Beside the navel of an armoured reception robot, on her left, a small silver plate should fill the shell between belly and flank and look built up in layers. Taking x from the body's middle and heights from the floor, a round stud ends at x 55, the shell's top edge is at 1,157.8 mm and the next ornament below begins at 1,097. The shell's level sections are |x/a|^2.4 + |y/b|^2.4 = 1, with a and b of 123 and 77 mm at 1,100, 105 and 72 at 1,140, and 102 and 72 at 1,163; one plate per robot makes 50 a year, indoors, with no load but a visitor's hand at up to 100 N.

The shell turns away quickly toward the flank, so the back of the plate must match a double curve. Sintered PA12 gives that without a tool; the piece is then painted and bonded, with 0.12 mm allowed for the glue.

It spans x 58 to 106 mm and heights 1,101 to 1,154 mm, just inside its neighbours, with corners rounded by 6 mm. The thickness is 4 mm measured front to back. Because the shell falls away both sideways and upward, by up to about 56° in all at the outer edge, only some 2.2 mm remain there square to the surface. That is still sound, since the shell backs it everywhere.

For the layered look, a narrow tapered field near the inner edge stands 1.9 mm proud. It is part of the plate, which saves a second bonding.

The outer edge is cut straight back and so comes out fairly sharp. Sanding rounds it before paint.

The model, in build123d:

```python
"""Left waist plate."""

import math
from bisect import bisect
from functools import cache
from itertools import accumulate
from build123d import *

BOND = 0.12  # glue line under a plate
PELVIS = ((884, -150, 150, -42, 50, 2.4), (905, -150, 150, -62, 74, 2.4), (945, -152, 152, -79, 94, 2.4), (1000, -152, 152, -86, 100, 2.4), (1050, -143, 143, -84, 88, 2.4),
          (1100, -123, 123, -77, 71, 2.4), (1140, -105, 105, -72, 64, 2.4), (1163, -102, 102, -72, 63, 2.4))
WAIST_PLATE = ((58, 1154), (88, 1154), (101, 1120), (106, 1101), (66, 1101), (58, 1128))
Y = Vector(0, 1, 0)
BOTH = (1, -1)


def sin(degrees):
    return math.sin(math.radians(degrees))


def cos(degrees):
    return math.cos(math.radians(degrees))


def outline(points, r=0):
    """A flat face through points, its corners rounded by r where the sides leave room."""
    points, edges, ends = [Vector(p) for p in points], [], []
    for a, b, c in zip(points[-1:] + points, points, points[1:] + points[:1]):
        u, v = (a - b).normalized(), (c - b).normalized()
        angle = u.get_angle(v) / 2
        back = min(r * cos(angle) / sin(angle), 0.48 * (a - b).length, 0.48 * (c - b).length) if angle < 89 else 0
        ends.append((b + u * back, b + v * back))
        edges.append([Edge.make_tangent_arc(b + u * back, -u, b + v * back)] if back else [])
    face = Face(Wire([e for k, arc in enumerate(edges) for e in (*arc, Edge.make_line(ends[k][1], ends[(k + 1) % len(ends)][0]))]))
    return face if face.normal_at().Z > 0 else -face


def prism(points, plane, a, b, r=0):
    """An outline on a plane, from a to b along the plane's normal."""
    return Solid.extrude(plane.offset(a) * outline(points, r), plane.z_dir * (b - a))


def join(*solids):
    add(list(solids), clean=False)


def cut(*solids):
    for solid in solids:
        add(solid, mode=Mode.SUBTRACT, clean=False)


def arch(z, x0, x1, y0, y1, n, side, mid=0.0, count=12):
    """Points at even steps round the front (side -1) or back half of a section. n: 2 an ellipse, 3 full, 6 nearly square."""
    high = (y1 if side > 0 else y0) - mid
    turns = [k * math.pi / 200 for k in range(201)]
    fine = [((x0 + x1) / 2 + (x1 - x0) / 2 * math.copysign(abs(math.cos(t)) ** (2 / n), math.cos(t)), mid + high * (math.sin(t) ** (2 / n) if 0 < k < 200 else 0)) for k, t in enumerate(turns)]
    run = [0, *accumulate(math.dist(a, b) for a, b in zip(fine, fine[1:]))]
    spots = [(bisect(run, s := run[-1] * k / count) - 1, s) for k in range(1, count)]
    points = [fine[0], *([a + (b - a) * (s - run[i]) / (run[i + 1] - run[i]) for a, b in zip(fine[i], fine[i + 1])] for i, s in spots), fine[-1]]
    return [Vector(*p, z) for p in points]


def spline(points, side):
    """The curve through an arch's points, square to the middle plane at both ends."""
    step = ((points[1] - points[0]).length + (points[-1] - points[-2]).length) / 2
    return Edge.make_spline(points, [Y * side * step, Y * -side * step], parameters=list(range(len(points))), scale=False)


def curve(rows, steps=None):
    """A smooth curve through rows that never overshoots them: a function of the way along it, which is the first column unless steps are given."""
    marks = [0, *accumulate(steps)] if steps else [r[0] for r in rows]
    steps = [b - a for a, b in zip(marks, marks[1:])]
    rates = [[(v - u) / h for u, v in zip(a, b)] for a, b, h in zip(rows, rows[1:], steps)]
    slopes = [rates[0], *([2 * p * q / (p + q) if p * q > 0 else 0 for p, q in zip(a, b)] for a, b in zip(rates, rates[1:])), rates[-1]]

    def at(s):
        k = min(max(bisect(marks, s) - 1, 0), len(steps) - 1)
        t, h = min(max((s - marks[k]) / steps[k], 0), 1), steps[k]
        return [(1 + 2 * t) * (1 - t) ** 2 * a + t * (1 - t) ** 2 * h * p + t * t * (3 - 2 * t) * b + t * t * (t - 1) * h * q for a, b, p, q in zip(rows[k], rows[k + 1], slopes[k], slopes[k + 1])]
    return at


def even(rows, count):
    """Rows at even steps along the body's outline: a loft through uneven sections bulges."""
    steps = [math.hypot(b[0] - a[0], max(abs(v - u) for u, v in zip(a[1:5], b[1:5]))) for a, b in zip(rows, rows[1:])]
    along = curve(rows, steps)
    return [along(k * sum(steps) / (count - 1)) for k in range(count)]


def set_in(grid, wall, side):
    """A stack of arches moved inward by wall, square to their surface; the first and the last stay level."""
    out = []
    for k, row in enumerate(grid):
        below, above, moved = grid[max(k - 1, 0)], grid[min(k + 1, len(grid) - 1)], []
        for j, p in enumerate(row):
            across = Y * side if j == 0 else Y * -side if j == len(row) - 1 else row[j + 1] - row[j - 1]
            normal = (across.cross(above[j] - below[j]) * side).normalized()
            if k in (0, len(grid) - 1):
                normal = Vector(normal.X, normal.Y, 0) / max(1 - normal.Z**2, 0.3)
            moved.append(p - normal * wall)
        out.append(moved)
    return out


@cache
def body(rows, wall=0.0, side=0, gap=0.0):
    """A smooth upright solid through rows (z, x0, x1, y0, y1, n), widest at y = 0. wall: set in by so much, or grown if negative.
    side: -1 gives only the front half and 1 only the back, which begin gap from the middle."""
    laid = even(rows, 2 * len(rows) + 2)
    halves = [[spline(row, s) for row in set_in([arch(*r, s, s * gap) for r in laid], wall, s)] for s in ([side] if side else BOTH)]
    return Solid.make_loft([Wire([e[0], Edge.make_line(e[0] @ 1, e[0] @ 0)] if side else e) for e in zip(*halves)])


def half(rows, side=-1):
    return body(rows, 0.0, side)


def patch(solid, points, thick, r=4, turn=0, lift=BOND):
    """An armour plate that lies on a body's front half: its outline as seen from the front, or from turn degrees further round toward +x."""
    view = Plane.XZ.rotated((0, 0, turn))
    core = solid.translate(view.z_dir * (lift + thick)) & prism(points, view, -60, 400, r)
    return max(Compound(core.solids()).cut(solid.translate(view.z_dir * lift)).solids(), key=lambda s: s.center().dot(view.z_dir))


def armour(rows, points, thick=3.5, r=4, turn=0, raised=(), grooves=()):
    """A plate on a body's front, with raised and grooved outlines on it."""
    with BuildPart() as plate:
        join(patch(half(rows), points, thick, r, turn))
        for rib in raised:
            join(patch(half(rows), rib, thick + 1, 3, turn, lift=1))
        for groove in grooves:
            cut(patch(half(rows), groove, 3, 1, turn, lift=thick - 1.2))
    return plate.part


@cache
def make_left_waist_plate():
    return armour(PELVIS, WAIST_PLATE, 4, 6, raised=[((66, 1150), (76, 1150), (74, 1126), (68, 1128))])


result = make_left_waist_plate()
```
